In a small gearmotor this wheel turns the drive through a right angle and passes it on; 80,000 are needed a year. Heights are from the motor's axis, along a fixed 2 mm steel pin that crosses it. The motor's acetal pinion (10 teeth, module 0.5, tip radius 3.18 mm) lies 6.0 to 10.6 mm out from the pin and must be slowed 3.2 times. An acetal gear of 36 teeth, module 0.5, 12 mm away and from -1.5 to 0.8 mm high, is to be driven at 3:1. The hub's seat is at -6.0 mm, another gear starts at 3.6 mm on the same pin, and the output shaft limits the radius to 9.2 mm. Stall torque is 0.0026 N m and top speed 3,000 rpm.

Ratios of 3.2 and 3 call for 32 crown teeth and a 12-tooth pinion. I join them in one moulding, so no torque passes through a fit. Both gears in mesh with it are acetal, so this gear is PA6: unlike plastics wear less on each other.

The crown teeth stand on a disc 17.2 mm across, from -3.4 to -2.2 mm. That leaves 0.2 mm at the motor pinion's tips and 0.7 mm under the 36-tooth gear, which overlaps them. They are 0.8 mm long and carry 2.6/8 = 0.33 N. Their flanks slope about 20°, so the load presses the gear down on its seat and keeps the mesh in place.

The 12-tooth part runs up to 1.2 mm, past its mate's face. Above it a plain neck ends at 3.45 mm and carries the next gear with 0.15 mm of play. The bore is 2.1 mm.

The part in FreeCAD (millimetres):

```python
"""Crown gear."""

import math
import FreeCAD as App
import Part
from FreeCAD import Vector

MODULE, PRESSURE_ANGLE, SHIFT, BACKLASH = 0.5, 20, 0.3, 0.05
PINION_ADDENDUM, WHEEL_ADDENDUM, DEDENDUM = 0.9, 1.1, 1.3  # in modules; the wheels' long teeth keep the mesh over the bearings' play
STAGES = [(10, 32), (12, 36), (18, 30), (12, 36)]
PIN_D = 2
CROWN_R, CROWN_Z, CROWN_TOOTH = (7.7, 8.6), (-6, -4.7, -3.4, -2.2), (1.2, 0.33)  # z: hub, back, face, tips; tooth: root, tip
CROWN_PLAY = 0.1
SECOND_Z = (-1.5, 0.8, 5.6)
THIRD_Z = (3.6, 5.1)
END_PLAY = 0.15


def polar(radius, degrees):
    return Vector(radius * math.cos(math.radians(degrees)), radius * math.sin(math.radians(degrees)), 0)


def gear_outline(teeth, shift, turn=0):
    """Involute teeth, one centred on x; turn is in pitches."""
    angle, pitch_r = math.radians(PRESSURE_ANGLE), MODULE * teeth / 2
    addendum = PINION_ADDENDUM if shift > 0 else WHEEL_ADDENDUM
    base, tip, root = pitch_r * math.cos(angle), pitch_r + MODULE * (addendum + shift), pitch_r - MODULE * (DEDENDUM - min(shift, SHIFT))
    thickness = MODULE * (math.pi / 2 + 2 * shift * math.tan(angle)) - BACKLASH

    def half_tooth(r):
        roll = math.acos(min(1, base / r))
        return math.degrees(thickness / (2 * pitch_r) + math.tan(angle) - angle - math.tan(roll) + roll)

    radii = (root, (root + tip) / 2, tip)
    edges = []
    for k in range(teeth):
        centre = (k + turn) * 360 / teeth
        rise, fall = ([polar(r, centre + side * half_tooth(r)) for r in radii] for side in (-1, 1))
        edges += [
            Part.Arc(*rise).toShape(),
            Part.LineSegment(rise[-1], fall[-1]).toShape(),
            Part.Arc(*fall[::-1]).toShape(),
            Part.LineSegment(fall[0], polar(root, centre + 360 / teeth - half_tooth(root))).toShape(),
        ]
    return Part.Face(Part.Wire(edges))


def make_crown_gear():
    hub, back, face, tips = CROWN_Z
    root, tip = CROWN_TOOTH
    x = CROWN_R[0]
    profile = Part.makePolygon([
        Vector(x, -root / 2, face),
        Vector(x, root / 2, face),
        Vector(x, tip / 2, tips),
        Vector(x, -tip / 2, tips),
        Vector(x, -root / 2, face),
    ])
    tooth = Part.Face(profile).extrude(Vector(CROWN_R[1] - CROWN_R[0] - 0.1, 0, 0))

    teeth = STAGES[0][1]
    crown = [tooth.rotated(Vector(0, 0, 0), Vector(0, 0, 1), k * 360 / teeth) for k in range(teeth)]

    disc = Part.makeCylinder(CROWN_R[1], face - back, Vector(0, 0, back))
    boss = Part.makeCylinder(2.2, back - hub, Vector(0, 0, hub))
    outline = gear_outline(STAGES[1][0], SHIFT).translated(Vector(0, 0, face))
    pinion = outline.extrude(Vector(0, 0, SECOND_Z[1] + 0.4 - face))
    top = THIRD_Z[0] - END_PLAY
    cone = Part.makeCone(2.2, 2.1, top)  # carries the third gear
    gear = disc.multiFuse([boss, pinion, cone] + crown)

    hole = Part.makeCylinder((PIN_D + CROWN_PLAY) / 2, top - hub + 2, Vector(0, 0, hub - 1))
    return gear.cut(hole).removeSplitter()


result = make_crown_gear()
Part.show(result)
```
